- Clamps a 25 mm sliding pole so that it keeps its height and cannot rock.
- Datum: the pole's axis. The pole runs through a horizontal square tube, 36 mm inside, centred on that axis.
- The piece works in front of the pole, inside the tube, and pulls it back against the tube's holes.
- Two M5 studs, at 16.5 mm to each side, run aft through the tube's rear wall to nuts outside. Each pulls 1 kN. One nut is a wing nut of 22 mm span, worked by hand whenever the pole is slid.
- It is put in from the tube's open end before the pole, and can't be reached with a spanner afterwards.
- Splashed with river and brackish water; 150 a year.

Only 5.5 mm lies between the pole and the tube's front wall, so the piece must be thin there and still bend little. It is milled from 6061-T6, 50 mm wide and 32 mm high, with 4.5 mm in front of the pole and 1 mm left to the wall.

The height comes from the wing nut. With 1 kN on each stud and the pole's pressure spread over the seat, 16 mm would do: that section would see about 200 MPa against 240. But 1 kN takes 1 N m on the nuts, fingers can't gauge that, and a strong hand can put about 2 N m on the wing nut. The pole sits midway, so both studs then pull 2 kN, and a saddle 16 mm high would see about 400 MPa and bend for good. At 32 mm it sees about 200 MPa under that hand, and 100 at 1 kN. The tube's 36 mm leaves 2 mm above it and 2 mm below. The other nut takes a spanner: it is turned to 1 N m, for the 1 kN asked, and never past 2.

The seat is cut to the pole's own 25 mm, so it hugs the pole instead of denting it. It stops 5 mm short of the axis.

The stud holes are tapped right through 12 mm of metal. The studs lock into them, so nothing inside needs a spanner.

The model, in CadQuery:

```python
"""Saddle."""

import cadquery as cq

SIDES = (-1, 1)  # port, starboard
POLE_D = 25
JAW_WIDTH, JAW_STUD_Y = 50, 16.5
SADDLE = (5, 17, 32)  # from and to the pole's axis, height
SADDLE_STUDS = [(s * JAW_STUD_Y, 0) for s in SIDES]
size = SADDLE
way = -1
studs = SADDLE_STUDS
hole = 5

near, far, height = size
block = (
    cq.Workplane("XY")
    .box(far - near, JAW_WIDTH, height)
    .translate((way * (near + far) / 2, 0, 0))
    .cut(cq.Workplane("XY").cylinder(height, POLE_D / 2))
)
stud_holes = (
    cq.Workplane("YZ")
    .pushPoints(studs)
    .circle(hole / 2)
    .extrude(far, both=True)
)

result = block.cut(stud_holes)
```
